- Locks the tilt of a dividing head, by hooking behind a belt on its drum-shaped body and pulling the drum down into a cradle.
- Datums: the side plane of the belt, and the tilt axis, which lies 114 mm from the clamp's own axis.
- Base: a 34 mm bore parallel to the tilt axis, from 21 mm outside the side plane to 30 mm inside it.
- Belt: 208 mm in diameter. Its flank is undercut by 20°: it starts in the side plane at 103 mm radius and ends 1.8 mm inside it, near 98 mm.
- An M10 rod on the clamp's axis pulls it inward with 15 kN, through a nut and washer outside.
- With the nut slack, the body turns 100° past the clamp.
- Coolant, oil and chips.
- Two a head, 800 a year.

A straight pull has to become a grip that also draws the drum down. The clamp therefore carries the belt's own 20° cone, cut about the tilt axis. At 15 kN the flank takes 15/cos 20° = 16 kN, of which 15 x tan 20° = 5.5 kN pulls the drum into its cradle.

The lip reaches 1.6 mm behind the belt, short of the 1.8 mm root, so the flanks meet first. They touch over about 20 x 4.7 mm, or 170 MPa. That calls for 42CrMo4, bought tempered. A 3 mm fillet relieves the hook's inner corner.

The flank sits about 13 mm off the rod, which tips the clamp with 15,000 x 0.013 = 195 Nm. A 33.96 mm plug, 44 mm long, takes this in the bore. Its inner half is cut back to 107.5 mm radius and clears the belt by 3.5 mm.

The rod's hole is 10.5 mm, so the clamp slides freely. The hook is milled, since its axis lies far outside the part.

The part in OpenSCAD (millimetres):

```openscad
// Far clamp.

$fn = 96;

RUN = 0.04;
DOVETAIL = 20;
DOVETAIL_EDGE = 103;
CLAMP_R = 114;
CLAMP_D = 34;
FAR_TAIL = 22;
CLAMP_FAR = 22;
CLAMP_WALL_R = 107.5;
CLAMP_LIP = 1.6;
CLAMP_FILLET = 3;

tail = FAR_TAIL;
length = CLAMP_FAR;
hole = 10.5;
chamfer = 0.5;
sweep = 24; // the part of the belt's ring that spans the clamp
eps = 0.01;

// The place [r, z] at a distance from the belt's flank; z runs outward from the belt's side.
function off_dovetail(r, distance) =
    [r, (r - DOVETAIL_EDGE) * tan(DOVETAIL) + distance / cos(DOVETAIL)];

// A bored shaft from z = start to z = end, with both ends chamfered.
module shaft(d, start, end, bore) {
    rotate_extrude()
        polygon([
            [bore / 2, start],
            [d / 2 - chamfer, start],
            [d / 2, start + chamfer],
            [d / 2, end - chamfer],
            [d / 2 - chamfer, end],
            [bore / 2, end]
        ]);
}

// Half section of the belt's room: the wall, the fillet, the dovetail's flank and the lip.
module belt_profile() {
    centre = off_dovetail(CLAMP_WALL_R - CLAMP_FILLET, -CLAMP_FILLET);
    inside = CLAMP_R - CLAMP_D;
    polygon([
        [inside, -tail - eps],
        [CLAMP_WALL_R, -tail - eps],
        for (a = [0 : 2.5 : 90 + DOVETAIL])
            centre + CLAMP_FILLET * [cos(a), sin(a)],
        [DOVETAIL_EDGE - CLAMP_LIP / tan(DOVETAIL), -CLAMP_LIP],
        [inside, -CLAMP_LIP]
    ]);
}

difference() {
    shaft(CLAMP_D - RUN, -tail, length, hole);
    translate([CLAMP_R, 0, 0])
        rotate([0, 0, 180 - sweep / 2])
            rotate_extrude(angle = sweep, $fn = 720)
                belt_profile();
}
```
